Cooling air leaves the robot's electronics bay through two small ducts in the top shell. While the fans stand still, paint mist could drift in there, so each duct needs a filter pad.

The duct is a straight vertical shaft, 36 × 18 mm inside with 5 mm corner radii, open at the bottom and more than 30 mm deep. Slots at its top let the air out. The pad goes in from below by hand and has to stay there while the robot drives over sills, with the fans pushing at less than 100 Pa. It is thrown away when clogged. We use 40 a year, plus spares.

The pad has to pass air, catch droplets and hold itself. Open-cell foam does all three, with no clip or glue to clean off at a change.

I cut it 1 mm larger than the duct each way, 37 × 19 mm with the same 5 mm corners. The foam is squeezed by 3 to 5 percent, enough to close the gap at the wall without buckling the pad. The air pushes with at most 100 Pa × 648 mm² = 0.06 N, and the pad weighs next to nothing, so light friction holds it.

At 10 mm thick it bears on the wall over more than half its own width and can't tip in the shaft. The laser cuts it from sheet. For 40 a year a cutting die would not pay.

CAD program (CadQuery, mm):

```python
"""Scoop filter."""

import cadquery as cq

DUCT = (36, 18)
T = 10
NIP = 1

pad = (
    cq.Workplane("XY")
    .rect(*(side + NIP for side in DUCT))
    .extrude(T)
    .edges("|Z")
    .fillet(5)
)

result = pad
```
